Pairs of swinging links carry the legs of a walking robot. Each link needs a bearing on a fixed aluminium rod, and one design must serve both links of a pair.

- The rod is 10 mm in diameter and spans two frame plates 170 mm apart.
- Measured from the inner plate, the links' inner faces lie at 12.5 and 148 mm. Each link is 5 mm thick with a 12 mm reamed hole. A bar screwed between the two holds them 130.5 mm apart, so they move as one.
- The bearings must also keep the pair from sliding along the rod: total end play about 0.2 mm.
- Load: up to 400 N across the rod on one link.
- Motion: 20° to either side, up to 45 times a minute.
- Indoor dust, occasional grease.
- Eight are needed a year.

Two jobs meet here: a slow, oscillating bearing and a spacer. Brass C360 suits both and turns easily, and outside and bore can be finished in one chucking, so they run true.

The 12.03 mm barrel presses into the link. The bore is 10.08 mm, for a free running fit on the rod. Over the 34.3 mm length, 400 N gives only 400 / (10 x 34.3) = 1.2 MPa.

The lengths let one part fit both places. The 14 mm collar is 12.4 mm long and fills the 12.5 mm between the inner link and its plate. The barrel is 21.9 mm long and fills the 22 mm from the outer link's inner face to the outer plate. Each end keeps 0.1 mm of play. The collar's 1 mm step also stops the bush at the right depth when it is pressed in.

Small chamfers at the bore and the barrel's tip ease assembly.

The part in CadQuery (millimetres):

```python
"""Rod bush.

z = 0 is the collar's shoulder, which seats on the link's inner face; the collar lies below it.
Names that end in _X are places measured from the robot's middle; the inner plate's face toward the links is at 102.
"""

import cadquery as cq

TUBE = 20
SHEET = 2
PLATE = 3
PRESS, PLAY = 0.03, 0.1
BUSH_D = 12
INNER_X, SIDE_X = 89, 284  # middles of the frame tubes that carry the inner and the outer plate
CENTRE_TRUSS_X = INNER_X + TUBE / 2
SIDE_TRUSS_X = SIDE_X - TUBE / 2 - SHEET
PIVOT_D = 10
INNER_LINK_X, OUTER_LINK_X = 114.5, 250


bore = PIVOT_D + 0.08
d = BUSH_D + PRESS
length = SIDE_TRUSS_X - OUTER_LINK_X - PLAY
flange_d = BUSH_D + 2
flange = INNER_LINK_X - CENTRE_TRUSS_X - PLATE - PLAY

# A half section (radius, z), to be revolved about Z.
bush = (
    cq.Workplane("XZ")
    .polyline([(bore / 2 + 0.3, -flange), (flange_d / 2, -flange), (flange_d / 2, 0), (d / 2, 0), (d / 2, length - 0.4),
               (d / 2 - 0.4, length), (bore / 2 + 0.3, length), (bore / 2, length - 0.3), (bore / 2, 0.3 - flange)])
    .close()
    .revolve(360, (0, 0, 0), (0, 1, 0))
)

result = bush
```
